- Holds a robot's battery down on rough ground and when the robot tips.
- Datum: the centre of the battery's top. The battery is 170 mm long (x), 260 mm wide (y) and weighs 9.8 kg.
- Two upright M6 rods from the floor pass the battery at y ±138 and end 17 mm above its top; nuts go on from above.
- Terminals, 20 mm across, stand at x 52, y -95, 0 and 95. Metal must stay well clear of them.
- A hatch closes the space 52 mm above the battery.
- Load: the battery pushing up at 2 g, 192 N, at worst in the middle.
- Dry, inside a closed body. 20 a year.

The clamp is a beam between two rods 276 mm apart. With 192 N in the middle it bends by 192 x 276 / 4 = 13 N m. A flat strip 44 mm wide in 2.28 mm sheet would see about 350 MPa and yield. With both edges bent up to 18 mm, the same sheet stays near 35 MPa, so I make it a channel.

The flanges point upward. The smooth side lies on the battery, and the nuts sit inside the channel on its floor, through 6.6 mm holes.

At 44 mm wide it ends 20 mm short of the terminals. Its length of 298 mm leaves 11 mm beyond each rod. 18 mm of height is well under the hatch.

5052-H32 takes the two bends without cracking. Laser and press brake are enough for 20 a year, and inside a dry body it needs no coating.

CAD program (CadQuery, mm):

```python
"""Battery clamp. Held by the two battery rods; its flanges stand up."""

import cadquery as cq

SHEET_T = 2.28  # aluminium sheet
BEND_R = 2.5  # inside radius
CLEAR = {6: 6.6}  # clearance holes
ROD_Y = 138
CLAMP_L, CLAMP_W, CLAMP_H = 298, 44, 18
ENDS = (-1, 1)

channel = (
    cq.Workplane("XY")
    .box(CLAMP_W - 2 * SHEET_T, CLAMP_L, CLAMP_H, centered=(True, True, False))
    .edges("|Y and <Z")
    .fillet(BEND_R)
    .translate((0, 0, SHEET_T))
)

clamp = (
    cq.Workplane("XY")
    .box(CLAMP_W, CLAMP_L, CLAMP_H, centered=(True, True, False))
    .edges("|Y and <Z")
    .fillet(BEND_R + SHEET_T)
    .cut(channel)
    .faces("<Z")
    .workplane(origin=(0, 0, 0))
    .pushPoints([(0, b * ROD_Y) for b in ENDS])
    .hole(CLEAR[6])
)

result = clamp
```
